Gas, oil and ballast air all cross this plate, which separates the two stages of a vane vacuum pump. Positions are x/y in mm from the shaft axis, seen from the front.

- Iron stators on both sides: rear bore Ø100, centre 0/−8; front bore Ø96, centre 0/−6. Ø84 rotors run on both faces.
- M8 tie rods: ±52/67, ±43/−52. Ø6 dowels pass through at −60/22 and 0/−68.
- Bush: Ø26 × 13.8, grooved outside, for a Ø20 shaft; 620 N.
- Gas: from the rear stator at −24/53 to the front stator at 30/53, both ports 12 wide.
- Oil: gallery Ø6 at 60/0, 2.6 bar. It feeds the bush and, metered, both stages at −45/0.
- Ballast air: from the rear, Ø6 at −44/44, past an Ø8 check ball and Ø6 × 7.4 spring, into the front stage at −44/9. An M5 nozzle from the left adds air beyond the ball.
- 0.4 Pa, 80 °C.
- 3,000 a year.

Most of this plate's shape comes from ducts that must stay apart. It is sand-cast in grey iron, so that it grows with the stators, and machined on both faces. A seat 14 mm deep for the bush and a 2 mm shoulder set the thickness at 16 mm.

- **Gas.** One slot, 66 × 12 mm, goes right through. The stators close it except at their ports, so it needs no cover. It lies 5 mm above both bores, which leaves a land to seal on.
- **Oil.** A 5 mm hole from the right edge crosses the gallery and meets the bush's groove. A second from the left carries oil on to two jets, 0.6 mm for the rear stage and 0.8 mm for the front. Plugs close both mouths.
- **Ballast.** A pocket 9 mm wide and 13 mm deep holds ball and spring. The ball seats on the rear stator's duct. A 3 mm hole and a shallow groove lead to the front stage.
- **Joints.** Each face has a groove 1.55 mm deep for a 2 mm O-ring round bore, gas slot and ballast duct.

The model, in FreeCAD:

```python
"""Middle plate."""

import FreeCAD as App
import Part
from FreeCAD import Vector
import math

CLEAR, SPOT_FACE = {5: 5.5, 6: 6.6, 8: 9}, {5: 11, 6: 11, 8: 14}
THREAD = {"oilway": 13}  # tapped depths
OILWAY = 5
BALLAST_DUCT = (-44, 44)
DUCT_D = 6
BALL_POCKET = 9
BALL_DEPTH = 13
BALLAST_PORT = (-44, 9)
BALLAST_GROOVE = 3
PLATE_T = 16
ROTOR_D = 84
JOURNAL = 20
BORE = {1: 100, 2: 96}  # the stages sweep 360 and 83 cm3 a turn, clockwise as seen from the front
OFFSET = {n: (BORE[n] - ROTOR_D) / 2 for n in BORE}
BLOCK_R, BLOCK_SIDE, BLOCK_TOP, EAR_R, NOZZLE_SEAT = 58, 60, 66, 9, -56.5
TIE_RODS = [(-52, 67), (52, 67), (-43, -52), (43, -52)]
DOWELS = [(-60, 22), (0, -68)]
DOWEL_D = 6
GALLERY = (60, 0)
GALLERY_MOUTH, PLUG_SEAT, JET, JET_D = 71, 70, (-45, 0), {1: 0.6, 2: 0.8}
BUSH_D = 26
BUSH_SEAT = 14
SHAFT_HOLE = JOURNAL + 0.5
TRANSFER = [(-24, 53), (30, 53)]
TRANSFER_W = 12
JOINT_GROOVE = (2.5, 1.55)
JOINT_LAND = 3.5
FILLET = 3
DRAFT = 1.1


def on_front(points, z):
    return [App.Placement(Vector(x, y, z), App.Rotation()) for x, y in points]


def on_back(points, z):
    return [App.Placement(Vector(x, y, z), App.Rotation(Vector(1, 0, 0), 180)) for x, y in points]


def on_side(points, x):
    turn = App.Rotation(Vector(0, 1, 0), math.copysign(90, x))
    return [App.Placement(Vector(x, y, z), turn) for y, z in points]


def holes(shape, places, d, depth):
    for place in places:
        drill = Part.makeCylinder(d / 2, depth, Vector(0, 0, -depth))
        shape = shape.cut(drill.transformed(place.toMatrix()))
    return shape


def spot_faces(shape, places, d, height=10):
    for place in places:
        cutter = Part.makeCylinder(d / 2, height)
        shape = shape.cut(cutter.transformed(place.toMatrix()))
    return shape


def polar(centre, r, angle):
    return Vector(centre[0] + r * math.cos(angle), centre[1] + r * math.sin(angle), 0)


def belt(*circles):
    """The outline of a belt round (centre, radius) circles, given anticlockwise.

    The belt bends the other way round a circle of negative radius.
    """
    following = circles[1:] + circles[:1]
    outs = []
    for (a, r), (b, s) in zip(circles, following):
        dx, dy = b[0] - a[0], b[1] - a[1]
        lean = math.acos(round((r - s) / math.hypot(dx, dy), 12))
        outs.append(math.atan2(dy, dx) - lean)
    edges = []
    for i, ((a, r), (b, s)) in enumerate(zip(circles, following)):
        start, end = outs[i - 1], outs[i]
        turn = (end - start) % (2 * math.pi)
        if r < 0:
            turn -= 2 * math.pi
        leave, arrive = polar(a, r, end), polar(b, s, end)
        edges.append(Part.Arc(polar(a, r, start), polar(a, r, start + turn / 2), leave).toShape())
        if (arrive - leave).Length > 1e-5:
            edges.append(Part.LineSegment(leave, arrive).toShape())
    return Part.Wire(edges)


def prism(wire, start, end):
    return Part.Face(wire.translated(Vector(0, 0, start))).extrude(Vector(0, 0, end - start))


def meet(a, r, b, s):
    """The point at r from a and s from b, on the right of the way from a to b."""
    dx, dy = b[0] - a[0], b[1] - a[1]
    d = math.hypot(dx, dy)
    angle = math.atan2(dy, dx) - math.acos((r * r + d * d - s * s) / (2 * r * d))
    return a[0] + r * math.cos(angle), a[1] + r * math.sin(angle)


def block_outline(inset=0):
    """The body with its ears, and a fillet in every corner between them."""
    body, gallery_ear = (0, -OFFSET[1]), (GALLERY_MOUTH - EAR_R, 0)
    top_left, top_right, low_left, low_right = TIE_RODS
    side_dowel, low_dowel = DOWELS
    reach = EAR_R + FILLET
    left, right, top = -BLOCK_R - FILLET, BLOCK_SIDE + FILLET, BLOCK_TOP + FILLET

    def beside(ear, x, way):
        return x, ear[1] + way * math.sqrt(reach ** 2 - (x - ear[0]) ** 2)

    def above(ear, y, way):
        return ear[0] + way * math.sqrt(reach ** 2 - (y - ear[1]) ** 2), y

    chain = []
    for ear in (low_left, low_dowel, low_right):
        chain += [
            (body, BLOCK_R),
            (meet(body, BLOCK_R + FILLET, ear, reach), -FILLET),
            (ear, EAR_R),
            (meet(ear, reach, body, BLOCK_R + FILLET), -FILLET),
        ]
    chain += [
        (body, BLOCK_R),
        (meet(body, BLOCK_R + FILLET, gallery_ear, reach), -FILLET),
        (gallery_ear, EAR_R),
        (beside(gallery_ear, right, 1), -FILLET),
        (beside(top_right, right, -1), -FILLET),
        (top_right, EAR_R),
        (above(top_right, top, -1), -FILLET),
        (above(top_left, top, 1), -FILLET),
        (top_left, EAR_R),
        (beside(top_left, left, -1), -FILLET),
        (beside(side_dowel, left, 1), -FILLET),
        (side_dowel, EAR_R),
        (beside(side_dowel, left, -1), -FILLET),
    ]
    return belt(*[(centre, r - inset) for centre, r in chain])


def block():
    """The casting of the plate; it parts at half its length."""
    inset = PLATE_T / 2 * math.tan(math.radians(DRAFT))
    sections = [
        block_outline(inset),
        block_outline().translated(Vector(0, 0, PLATE_T / 2)),
        block_outline(inset).translated(Vector(0, 0, PLATE_T)),
    ]
    piece = Part.makeLoft(sections, True, True)
    return holes(piece, on_front(TIE_RODS, PLATE_T), CLEAR[8], PLATE_T)


def oilway(shape, x):
    """A plugged hole from a plate's edge to the groove round its bush."""
    mouth = on_side([(0, PLATE_T / 2)], x)
    shape = spot_faces(shape, mouth, SPOT_FACE[6])
    shape = holes(shape, mouth, OILWAY, abs(x))
    return holes(shape, mouth, 6, THREAD["oilway"])


def joint_loop(grow=0):
    """What a joint's O-ring encloses: the bore, with the transfer and ballast ducts."""
    ducts = [(TRANSFER[1], TRANSFER_W), (TRANSFER[0], TRANSFER_W), (BALLAST_DUCT, BALL_POCKET)]
    return belt(*[(centre, (d + grow) / 2 + JOINT_LAND) for centre, d in [((0, -OFFSET[1]), BORE[1]), *ducts]])


def joint_groove(shape, z):
    width, depth = JOINT_GROOVE
    outer = prism(joint_loop(width), z - depth, z + depth)
    inner = prism(joint_loop(-width), z - depth, z + depth)
    return shape.cut(outer.cut(inner))


def bearing_plate():
    """The bush is pressed against a shoulder."""
    plate = block()
    plate = holes(plate, on_front([(0, 0)], PLATE_T), SHAFT_HOLE, PLATE_T)
    plate = holes(plate, on_front([(0, 0)], PLATE_T), BUSH_D, BUSH_SEAT)
    plate = holes(plate, on_back(DOWELS, 0), DOWEL_D, PLATE_T)
    return oilway(plate, PLUG_SEAT)


def ballast_groove():
    """The groove from the ballast duct to its port, round at the port."""
    (x, y0), (_, y1) = BALLAST_DUCT, BALLAST_PORT
    r = BALLAST_GROOVE / 2
    a, b = Vector(x - r, y0, 0), Vector(x - r, y1, 0)
    c, d = Vector(x + r, y1, 0), Vector(x + r, y0, 0)
    wire = Part.Wire([
        Part.LineSegment(a, b).toShape(),
        Part.Arc(b, Vector(x, y1 - r, 0), c).toShape(),
        Part.LineSegment(c, d).toShape(),
        Part.LineSegment(d, a).toShape(),
    ])
    return prism(wire, PLATE_T - BALLAST_GROOVE / 2, PLATE_T)


plate = bearing_plate()
plate = holes(plate, on_front([GALLERY], PLATE_T), DUCT_D, PLATE_T)
plate = plate.cut(prism(belt(*[(centre, TRANSFER_W / 2) for centre in TRANSFER]), 0, PLATE_T))
plate = holes(plate, on_back([BALLAST_DUCT], 0), BALL_POCKET, BALL_DEPTH)
plate = holes(plate, on_front([BALLAST_DUCT], PLATE_T), BALLAST_GROOVE, PLATE_T)
plate = plate.cut(ballast_groove())
plate = joint_groove(plate, 0)
plate = joint_groove(plate, PLATE_T)
plate = oilway(plate, NOZZLE_SEAT)
plate = holes(plate, on_back([JET], 0), JET_D[1], PLATE_T / 2)  # the jets meter oil into each stage once a vane has shut its inlet
plate = holes(plate, on_front([JET], PLATE_T), JET_D[2], PLATE_T / 2)
bleed = on_side([(BALLAST_DUCT[1], PLATE_T / 2)], NOZZLE_SEAT)
plate = spot_faces(plate, bleed, SPOT_FACE[5])
plate = holes(plate, bleed, 5, BALLAST_DUCT[0] - NOZZLE_SEAT)

result = plate.removeSplitter()
Part.show(result)
```
